This is the floor of a benchtop steam steriliser, 400 a year, which carries 113 kg plus 6 kg of water on M10 feet at x 52 and 535, y 40 and 610 (mm from the cabinet's left side and front plate), and by whose edges people lift the machine. Its top lies 43 above the bench and takes M4 screws from above at y 16 (x 90, 270, 450, 630), y 653 (x 90, 360, 630), y 490 (x 191, 411), y 299 and 575 (x 545, 665), y 110 and 240 (x 596), y 335 (x 415, 469), y 230 (x 422, 462) and y 246 (x 462, 502). The cabinet's sides, 717 apart inside, screw on with M4 at y 125, 360 and 595, 70 above the bench; M4 earth studs stand at (680, 620) and (595, 625), a 10 mm overflow pipe passes at (655, 507), and water may spill. The front and rear panels stand on this floor, and their side flanges reach back to y 50 and forward to y 644.

One sheet has to carry everything, reach both cabinet sides and offer threads in many places. I laser cut it from 3 mm mild steel and fold up a 45 mm wall on each side. The walls stiffen the floor from front to back and bring metal to the cabinet's side screws. They run from y 52 to 642 only, so the flat floor goes on to y 5 and 665 under the front and rear panels.

3 mm is too thin for a good M4 thread, so each screw gets a 5.4 mm hole for a self-clinching nut: 21 in the floor and 6 in the walls. The feet get 12.5 mm holes under welded M10 nuts. The overflow hole is 14 mm, which leaves 2 mm round the pipe.

Hands go under these edges with over 100 kg on them, so the cut edges are brushed to a break of 0.25 mm. Breaking the long edges alone would leave eight places sharp: the four ends of the walls, at y 52 and 642, and the floor's four upright corner edges. They get the same 0.25 mm break. Powder coat keeps spilled water off the steel; nuts and studs are masked.

The model, in FreeCAD:

```python
"""Base."""

import math

import FreeCAD as App
import Part
from FreeCAD import Vector

WIDTH = 719
DEPTH = 670
UNDER = 40
SKIN = 1
BASE_T = 3
FLOOR = UNDER + BASE_T
FEET = [(x, y) for x in (52, 535) for y in (40, 610)]
BASE_SIDE_SCREWS = [(y, 70) for y in (125, 360, 595)]
FRONT_FOOT_SCREWS = [(x, 16) for x in (90, 270, 450, 630)]
REAR_FOOT_SCREWS = [(x, DEPTH - 17) for x in (90, 360, 630)]
CLINCH_HOLE = 5.4  # for M4 self-clinching nuts
EDGE_BREAK = 0.25  # brushed onto the floor's cut edges, which are gripped to lift the machine
FILLER = (605, 437)
AX = 301
SADDLE_Y = 470
SADDLE_SCREWS = [(AX + dx, SADDLE_Y + 20) for dx in (-110, 110)]
OVERFLOW = (50, 70)
OVERFLOW_D = 10
STAND_L = 250
STAND_SCREWS = [(FILLER[0] + dx, FILLER[1] + side * (STAND_L / 2 + 13)) for dx in (-60, 60) for side in (-1, 1)]
FILL_X = 442
RETURN_X = 482
VALVE_Y = 238
PUMP_Y = 335
VALVE_EARS = [(-20, -8), (20, 8)]
WET_SCREWS = [(x + dx, VALVE_Y + dy) for x in (FILL_X, RETURN_X) for dx, dy in VALVE_EARS] + [(FILL_X + dx, PUMP_Y) for dx in (-27, 27)]
PARTITION_X = 582
PARTITION_FOOT_SCREWS = [(PARTITION_X + 14, y) for y in (110, 240)]
BASE_EARTHS = [(680, 620), (595, 625)]


def rod(d, a, b):
    way = Vector(*b) - Vector(*a)
    return Part.makeCylinder(d / 2, way.Length, Vector(*a), way)


def pan(length, width, t, high):
    """Sheet on z = 0 with walls of this height folded up left and right, inside radius t."""
    x0, x1 = 2 * t, length - 2 * t
    outer, inner = 2 * t * math.sqrt(0.5), t * math.sqrt(0.5)

    def line(a, b):
        return Part.LineSegment(Vector(a[0], 0, a[1]), Vector(b[0], 0, b[1])).toShape()

    def arc(a, m, b):
        return Part.Arc(Vector(a[0], 0, a[1]), Vector(m[0], 0, m[1]), Vector(b[0], 0, b[1])).toShape()

    profile = Part.Wire([
        line((0, high), (0, 2 * t)),
        arc((0, 2 * t), (x0 - outer, 2 * t - outer), (x0, 0)),
        line((x0, 0), (x1, 0)),
        arc((x1, 0), (x1 + outer, 2 * t - outer), (length, 2 * t)),
        line((length, 2 * t), (length, high)),
        line((length, high), (length - t, high)),
        line((length - t, high), (length - t, 2 * t)),
        arc((length - t, 2 * t), (x1 + inner, 2 * t - inner), (x1, t)),
        line((x1, t), (x0, t)),
        arc((x0, t), (x0 - inner, 2 * t - inner), (t, 2 * t)),
        line((t, 2 * t), (t, high)),
        line((t, high), (0, high)),
    ])
    return Part.Face(profile).extrude(Vector(0, width, 0))


def deburred(sheet, t, edge):
    """Sheet of the thickness t with its cut edges broken all round, corners and ends of walls too."""
    cut = [f for f in sheet.Faces if f.Area / t < f.OuterWire.Length / 2]
    return sheet.makeChamfer(edge, [e for e in sheet.Edges if any(e.isSame(c) for f in cut for c in f.Edges)])


def bores(d, axis, spots, start, end):
    """Holes along one axis, at spots given in the two other coordinates."""
    return [rod(d, (*s[:axis], start, *s[axis:]), (*s[:axis], end, *s[axis:])) for s in spots]


BASE_NUTS = FRONT_FOOT_SCREWS + REAR_FOOT_SCREWS + SADDLE_SCREWS + STAND_SCREWS + WET_SCREWS + PARTITION_FOOT_SCREWS
OVERFLOW_AT = (FILLER[0] + OVERFLOW[0], FILLER[1] + OVERFLOW[1])

# Both are broken before they are joined, so that the breaks meet in the inner corners at the ends of the walls
base = deburred(pan(WIDTH - 2 * SKIN, DEPTH - 80, BASE_T, 45), BASE_T, EDGE_BREAK).translated(Vector(SKIN, 52, UNDER))
floor = Part.makeBox(WIDTH - 2 * SKIN - 4 * BASE_T, DEPTH - 10, BASE_T, Vector(SKIN + 2 * BASE_T, 5, UNDER))
base = base.fuse(deburred(floor, BASE_T, EDGE_BREAK)).removeSplitter()

holes = bores(CLINCH_HOLE, 0, BASE_SIDE_SCREWS, 0, WIDTH)
for d, spots in ((CLINCH_HOLE, BASE_NUTS), (4, BASE_EARTHS), (12.5, FEET), (OVERFLOW_D + 4, [OVERFLOW_AT])):
    holes += bores(d, 2, spots, 0, FLOOR)

result = base.cut(holes)
Part.show(result)
```
